This piece ties together the tops of three legs at the left end of a joiner's workbench and carries the bench top. We need 1,500 a year.

Depths are from the bench's back. The legs are 70 × 35 mm, centred at 150, 435 and 638. Each leg top has two 14 mm holes, 41 deep, 19 either side of its centre, and lies 157 below the working face.

The top is 60 thick from 184 to 358 and 92 thick in front of that. A 9 mm panel hangs under the thin part as far as 212. The thin part has a 12 mm locating hole, 26 deep, at 315. The thick part has a 5.5 mm pilot at 378 for an 8 mm lag screw from below.

Worst load is 1,800 N down, anywhere between the legs. The room is dry in winter and damp in summer.

The rail has to support a top of two thicknesses from legs of one height. It is pine, 35 mm thick like the legs, sawn and routed to outline in one piece.

The main part is 65 high, which fills the space under the 92 mm part. A bearer rises to 97 under the thin part. It runs from 215 to 350, so it clears the hanging panel by 3 mm and the thick part by 8. The inner corners have a 6.5 mm radius.

With 1,800 N midway between the two legs 285 apart, the moment is 128 Nm. Even with the section narrowed to 26 mm by the lag screw's hole, that is 7 MPa, which is low for pine.

Pairs of 14 mm holes underneath take the leg dowels and leave 10.5 mm of wood on each side. A 10 mm hole in the bearer holds a locating peg. The lag screw passes through a 9 mm hole.

CAD program (FreeCAD, mm):

```python
"""Long top rail. x runs forward from its back end, 100 from the bench's back; z runs up from its underside."""

import FreeCAD as App
import Part
from FreeCAD import Vector

FRAME_H = 92
SLAB_T = 60
DOWEL_D = 10
DOWEL_L = 50
TRESTLE_T = 35
LEG_W, LEG_XS = 70, (150, 435, 638)
TOP_RAIL_H, TOP_RAIL_X, BEARER_XS = 65, 100, (215, 350)
LEG_DOWEL_D, LEG_DOWEL_L, LEG_DOWELS = 14, 80, (-19, 19)
PEG_X = 315
LAG_X = 378
BOLT_HOLE = 9

legs = LEG_XS

length, (a, b), high = legs[-1] + LEG_W / 2 - TOP_RAIL_X, [x - TOP_RAIL_X for x in BEARER_XS], TOP_RAIL_H + FRAME_H - SLAB_T

points = [(0, 0), (length, 0), (length, TOP_RAIL_H), (b, TOP_RAIL_H), (b, high), (a, high), (a, TOP_RAIL_H), (0, TOP_RAIL_H), (0, 0)]
profile = Part.makePolygon([Vector(x, -TRESTLE_T / 2, z) for x, z in points])
rail = Part.Face(profile).extrude(Vector(0, TRESTLE_T, 0))

corners = [Vector(x, 0, TOP_RAIL_H) for x in (a, b)]
rail = rail.makeFillet(6.5, [e for e in rail.Edges if any(e.CenterOfMass.distanceToPoint(c) < 1 for c in corners)])

# Dowel holes for the legs, from below
holes = [
    Part.makeCylinder(LEG_DOWEL_D / 2, LEG_DOWEL_L / 2 + 1, Vector(x + dx - TOP_RAIL_X, 0, 0))
    for x in legs for dx in LEG_DOWELS
]

# Dowel hole in the top
holes.append(Part.makeCylinder(DOWEL_D / 2, DOWEL_L / 2 + 1, Vector(PEG_X - TOP_RAIL_X, 0, high), Vector(0, 0, -1)))

# Bolt hole, right through
holes.append(Part.makeCylinder(BOLT_HOLE / 2, high, Vector(LAG_X - TOP_RAIL_X, 0, 0)))

result = rail.cut(holes)
Part.show(result)
```
